Retail brands each want their own top on a round floor robot, fitted after the body is screwed together and removable for repair; 60,000 are needed a year. Taking the robot's centre as datum, with x left, y rearward and z above the floor, the part lies on a flat deck at z 78, hides screw wells up to 125 mm from the centre and stays within 138 mm, where the notch for a release button begins. Three 20 mm buttons rise through it at x -30, 0 and 30, y -60, a 28 mm speaker sounds from below at (88, -84), and the deck offers four slots, x 120.9 to 123.3 on both sides, 7 mm long at y -45 and 45, each with a catch edge on its outer side at z 71.

The plate carries no load but a pressing hand, and the deck backs it nearly everywhere. So it is a 2 mm ABS disc of 134 mm radius, which covers every screw and stays 4 mm clear of the release button's notch. Its upper edge is rounded to 1 mm.

Screws would show, so four clips, 6 mm wide, reach down through the slots. Each barb stands 0.5 mm past the slot's outer edge. On an arm 1.25 mm thick at its root and about 7.6 mm long, that strains the root by 1.5 x 1.25 x 0.5 / 7.6² = 1.6 %, which ABS stands. The barbs have a ramp both ways, so the plate snaps in and can be prised off again. They are undercuts, and cost the mould two slides.

The button holes are 20.5 mm, a quarter millimetre clear all round. Thirteen 2 mm holes let the speaker out.

The model, in FreeCAD:

```python
"""Faceplate."""

import math

import FreeCAD as App
import Part
from FreeCAD import Vector

DRAFT = 0.5
DECK = 78
TOP = 80
FACEPLATE_R = 134
CLIP_X, CLIP_Y, CLIP_W, CLIP_CATCH = 122, 45, 6, 71
SPEAKER = (88, -84)
BUTTON_XS = (-30, 0, 30)
BUTTON_Y = -60
BUTTON_D = 20


def polar(r, angle, about=(0, 0)):
    return about[0] + r * math.cos(math.radians(angle)), about[1] + r * math.sin(math.radians(angle))


def prism(points, direction):
    return Part.Face(Part.makePolygon(points + points[:1])).extrude(direction)


def holes(points, d):
    return [Part.makeCylinder(d / 2, TOP - DECK, Vector(x, y, DECK)) for x, y in points]


def grille():
    return holes([SPEAKER] + [polar(r, 60 * k + r * 7.5, SPEAKER) for r in (4, 8) for k in range(6)], 2)


# The barb has a ramp each way, so that the plate can be prised off
clip = [(CLIP_X - 0.1, DECK), (CLIP_X + 0.05, CLIP_CATCH - 2.4), (CLIP_X + 0.9, CLIP_CATCH - 2.4), (CLIP_X + 1.8, CLIP_CATCH - 0.7),
        (CLIP_X + 1.8, CLIP_CATCH - 0.4), (CLIP_X + 1.15, CLIP_CATCH + 0.05), (CLIP_X + 1.15, DECK)]

plate = Part.makeCone(FACEPLATE_R, FACEPLATE_R - (TOP - DECK) * math.tan(math.radians(2)), TOP - DECK, Vector(0, 0, DECK))
plate = plate.makeFillet(1, [e for e in plate.Edges if e.CenterOfMass.z > TOP - 0.01])

clips = []
for y in (-CLIP_Y, CLIP_Y):
    barb = prism([Vector(x, y - CLIP_W, z) for x, z in clip], Vector(0, 2 * CLIP_W, 0))
    w0 = CLIP_W / 2
    w1 = w0 - (DECK - 60) * math.tan(math.radians(DRAFT))
    flanks = prism([Vector(110, y - w0, DECK), Vector(110, y + w0, DECK), Vector(110, y + w1, 60), Vector(110, y - w1, 60)],
                   Vector(20, 0, 0))
    barb = barb.common(flanks).Solids[0]
    clips += [barb, barb.mirror(Vector(0, 0, 0), Vector(1, 0, 0))]
plate = plate.multiFuse(clips).removeSplitter()

plate = plate.cut(holes([(x, BUTTON_Y) for x in BUTTON_XS], BUTTON_D + 0.5) + grille())

result = plate
Part.show(result)
```
